On a cart's driven axle, the reducer's hollow shaft and the wheel's thrust ring are clamped in one stack, and a gap of 42 mm between them has to be filled.

The axle there is 80.76 mm in diameter. The hollow shaft's end face touches between diameters 83 and 98. On the other side the thrust ring has a wide chamfer in its bore, so it touches only outside 89.5 mm, and reaches out to 138.

Three M10 screws at the axle's end clamp the stack with about 75 kN, and wheel flanges add up to 7 kN of side thrust. The part turns with the axle at 29 rpm, carries no torque, and must go on by hand after the reducer. Indoor air, some damp. We need 120 a year.

This is a plain distance tube in pure compression. Its length is the gap, 42 mm, with both faces turned square so the stack clamps true.

The bore is 80.9 mm, 0.14 mm over the axle, which slides on by hand and still keeps the tube central. Outside I make it 100 mm. With 1 mm chamfers its faces then reach 98 mm, the full width of the hollow shaft's end.

The thrust ring's side is the tight one. Only the band from 89.5 to 98 mm touches there, about 1,250 mm², so 82 kN presses with 66 MPa. C45 takes that without setting, and the screws keep their tension. The chamfers also lead the tube over the axle.

It is turned and bored from tube, which wastes less than solid bar, and blackened against damp, since paint on the faces would creep under the clamp.

The part in CadQuery (millimetres):

```python
"""Short tube. Between the reducer's hollow shaft and the near thrust ring."""

import cadquery as cq

WHEEL_AT = 690
BAR_D = 100
DRIVE_SEAT_D = 80.8
PLAY = 0.1
LEAD_IN = 1
PLATE_T = 5
RING_T = 12
SHOULDER_AT = WHEEL_AT - PLATE_T - RING_T
CASE_AT = 545
CASE_FACE = 84
HOLLOW_END = CASE_FACE + 2  # the output gear is a hollow shaft, so the reducer is built on the bench and slid on the axle
outside = BAR_D
bore = DRIVE_SEAT_D + PLAY
length = SHOULDER_AT - CASE_AT - HOLLOW_END
lead_in = LEAD_IN

tube = cq.Workplane("XY").circle(outside / 2).circle(bore / 2).extrude(length)
if lead_in:
    tube = tube.edges("%CIRCLE").chamfer(lead_in)

result = tube
```
